Please draw the link between rocker and lifting head in the tilt mechanism of a glazing robot. As the rocker swings, it pulls the head level.

The two pivots are 252 mm apart and parallel. Each turns in a steel boss of 48 mm outside and 34 mm bore, which becomes part of the link. One boss is 37 mm long and runs between rocker plates 42 mm apart. The other is 115 mm long and runs between the head's cheeks. Both are centred on the link's middle plane.

The heaviest pane loads the link with a pull of about 70 kN. If the cylinder stalls at its relief valve, that rises to 105 kN of pull or 140 kN of push. It works slowly, outdoors. One per machine, 150 machines a year.

The load is a straight pull or push in one plane, so a single plate between the bosses is enough. Two thinner plates would crowd the 42 mm gap in the rocker.

I laser-cut it from 15.9 mm S355 as a slot shape, 66 mm wide with round ends, and weld the bosses into 48.4 mm holes. The section through a hole is the weakest. The plate leaves 17.6 x 15.9 = 280 mm² there, and the welded boss adds 14 x 15.9 = 223 mm². At 105 kN that makes 210 MPa, with yield at 355. A push of 140 kN meets the full 66 mm between the bosses, at 134 MPa.

Round ends keep the same 9 mm of steel about each boss at every angle of pull. Holes are cut with 0.4 mm of play, because the bosses' bores set the true 252 mm: they are finish-bored to 34 mm after welding, both in one clamping.

The part in CadQuery (millimetres):

```python
"""Tilt link."""

import cadquery as cq

T16 = 15.88
BOSS_PLAY = 0.4  # a welded boss in its cut hole
LINK_BOSS_OUTSIDE = 48
LINK_L = 252
LINK_W = 66

result = (
    cq.Workplane("XY")
    .center(LINK_L / 2, 0)
    .slot2D(LINK_L + LINK_W, LINK_W)
    .extrude(T16)
    .cut(
        cq.Workplane("XY")
        .pushPoints([(0, 0), (LINK_L, 0)])
        .circle((LINK_BOSS_OUTSIDE + BOSS_PLAY) / 2)
        .extrude(T16)
    )
)
```
